This plate is the floor of an aquarium protein skimmer. It stands in a seawater sump on four push-in rubber feet, 5 mm high with 4 mm stems for 5 mm holes, and 1,500 are needed a year. Measured from the centre of its top face, a bowed flange of 148 x 137 mm lies flat on it, held by M6 thumbscrews at 72.5 mm radius and 51, 145, 231 and 325 degrees, which reach 8 mm below that face; M6 screws for the pump's straps come at (1, -36), (15, -36), (-7, 36) and (23, 36) and reach 6 mm. The pump's 7.8 mm cord, with its plug already fitted, dives through the top face at (38, 31.5), heading outward at 110 degrees, inside a soft grommet for an 11 mm slot whose inner end lies 9 mm behind that point. Screws are tightened to 0.5 N m, and a full column lifted by its top pulls with 45 N.

The plate needs a flat top, eight threads and a way out for a cord that already has its plug. I mill it from 6 mm PVC sheet, which seawater doesn't attack and which takes a tapped thread.

- **Threads:** M6 straight into the plate, so nothing metal is let in. They are one diameter long. At 0.5 N m a screw pulls 0.5/(0.2 x 0.006) = 420 N, far above its share of the 45 N lift. The thumbscrews' tips stand 2 mm below the plate, 3 mm clear of the sump's floor.
- **Outline:** 151 x 140 mm with bowed sides, so it shows 1.5 mm beyond the flange at mid-side.
- **Feet:** at (±58, ±54), close to the corners, for the widest stance. Their holes are blind, 4.5 mm deep, and leave 1.5 mm of plate above.
- **Cord slot:** 11 mm wide and open to the edge, so the cord goes in sideways and the plug never has to pass.

The part in CadQuery (millimetres):

```python
"""Base, the way up it stands. z = 0 is the underside; the top face, from which the brief measures, is at z = 6."""

from math import cos, radians, sin
import cadquery as cq

BREAK = 0.5
FOOT_PITCH = (116, 108)
FOOT_HOLE = 5
FOOT_STEM = 4
BASE_T, BASE_SIZE, BASE_CORNERS = 6, (151, 140), (131, 119)
THREAD = 6
KEY_R = 72.5
KEY_ANGLE = 43
TWIST = 8
KEYHOLES = [KEY_ANGLE, 180 - KEY_ANGLE, 180 + KEY_ANGLE, -KEY_ANGLE]
CORD_AT = (38, 31.5)
CORD_HEADING = 110
CORD_SLOT = 11
GROMMET_X = (-9, 30)
BODY_D = 125
CLAMP_X = 8
SCREW_PITCH = 14
SCREW_Y = 36
RETAINER_PITCH = 30


def polar(r, angle):
    return r * cos(radians(angle)), r * sin(radians(angle))


def bowed(size, corners, thickness):
    """A rectangular plate whose four sides bow outward."""
    x, y = corners[0] / 2, corners[1] / 2
    return (
        cq.Workplane("XY")
        .moveTo(x, -y)
        .threePointArc((size[0] / 2, 0), (x, y))
        .threePointArc((0, size[1] / 2), (-x, y))
        .threePointArc((-size[0] / 2, 0), (-x, -y))
        .threePointArc((0, -size[1] / 2), (x, -y))
        .close()
        .extrude(thickness)
        .edges("|Z")
        .fillet(2)
    )


THUMB_AT = [polar(KEY_R, a + TWIST) for a in KEYHOLES]
SCREW_AT = [(CLAMP_X + i * pitch / 2, j * SCREW_Y) for j, pitch in ((-1, SCREW_PITCH), (1, RETAINER_PITCH)) for i in (-1, 1)]
FOOT_AT = [(i * FOOT_PITCH[0] / 2, j * FOOT_PITCH[1] / 2) for j in (-1, 1) for i in (-1, 1)]


def cord_slot(plane, width, end, depth):
    """The cord's slot, along the plane's x from its round inner end."""
    start = GROMMET_X[0] + CORD_SLOT / 2
    return (
        cq.Workplane(plane)
        .moveTo(end, -width / 2)
        .lineTo(start, -width / 2)
        .threePointArc((start - width / 2, 0), (start, width / 2))
        .lineTo(end, width / 2)
        .close()
        .extrude(depth)
    )


cord_plane = cq.Plane(
    origin=(*CORD_AT, 0),
    xDir=(*polar(1, CORD_HEADING), 0),
    normal=(0, 0, 1),
)

result = (
    bowed(BASE_SIZE, BASE_CORNERS, BASE_T)
    .cut(cord_slot(cord_plane, CORD_SLOT, BODY_D / 2, BASE_T))
    .copyWorkplane(cq.Workplane("XY", origin=(0, 0, BASE_T)))
    .pushPoints(THUMB_AT + SCREW_AT)
    .hole(THREAD)
    .copyWorkplane(cq.Workplane("XY"))
    .pushPoints(FOOT_AT)
    .circle(FOOT_HOLE / 2)
    .cutBlind(FOOT_STEM + BREAK)
)
```
